- Keeps a loose sealing ring in place on the floor of a pump chamber, round the impeller's inlet tube. Heights are from the floor's upper face.
- Ring: PTFE, 46 mm outside, 39.5 mm bore, 1.5 mm thick, slit so that it can be wound in afterwards. It must float sideways by at least 0.5 mm and must not be clamped.
- Inlet tube: 39 mm outside, turning at up to 3,450 rpm, passes through from above.
- Floor: 1 mm stainless sheet with a 40.5 mm hole, flat out to 77 mm in diameter.
- Impeller's underside: 17.5 mm up.
- Pressure holds the ring down in service, so the load on this part is small.
- Coolant with grit, 0 to 80 °C.
- 20,000 pieces a year.

This is a shallow cap over the ring, so one piece of 1 mm 304 sheet does it: blanked, stepped and pierced, then welded to the floor by its flat rim. At 20,000 a year a press tool suits it.

The roof stands 2 mm above the floor, which leaves the 1.5 mm ring 0.5 mm of height to move. The sloped step leaves about 0.7 mm of sideways float at the ring's upper edge, so the ring can follow the tube.

The hole is 42 mm. It covers the ring by 2 mm all round and still clears the turning tube by 1.5 mm. The rim is 62 mm in diameter, well inside the floor's flat, and gives about 5 mm of flat width for the weld.

CAD program (CadQuery, mm):

```python
"""Retainer."""

import math

import cadquery as cq

SHEET = 1
NECK_RING_D = 46
NECK_RING_T = 1.5
RETAINER_D = 62
RETAINER_HOLE = 42
MID = SHEET / 2
RETAINER = [(RETAINER_HOLE / 2, NECK_RING_T + 0.5 + MID), (NECK_RING_D / 2 + 0.7, NECK_RING_T + 0.5 + MID, 1.2), (NECK_RING_D / 2 + 1.9, MID, 1.2), (RETAINER_D / 2, MID)]

(x0, z0), (x1, z1, r1), (x2, z2, r2), (x3, z3) = RETAINER

# Slope between the two bends, and the length each bend takes from its corner
slope = math.atan2(z1 - z2, x2 - x1)
c, s = math.cos(slope), math.sin(slope)
b1 = r1 * math.tan(slope / 2)
b2 = r2 * math.tan(slope / 2)

# Ends of the sloped stretch on the middle line, and half the sheet across it
ax, az = x1 + b1 * c, z1 - b1 * s
bx, bz = x2 - b2 * c, z2 + b2 * s
nx, nz = MID * s, MID * c

result = (
    cq.Workplane("XZ")
    .moveTo(x0, z0 + MID)
    .lineTo(x1 - b1, z1 + MID)
    .tangentArcPoint((ax + nx, az + nz), relative=False)
    .lineTo(bx + nx, bz + nz)
    .tangentArcPoint((x2 + b2, z2 + MID), relative=False)
    .lineTo(x3, z3 + MID)
    .lineTo(x3, z3 - MID)
    .lineTo(x2 + b2, z2 - MID)
    .tangentArcPoint((bx - nx, bz - nz), relative=False)
    .lineTo(ax - nx, az - nz)
    .tangentArcPoint((x1 - b1, z1 - MID), relative=False)
    .lineTo(x0, z0 - MID)
    .close()
    .revolve(360, (0, 0, 0), (0, 1, 0))
)
```
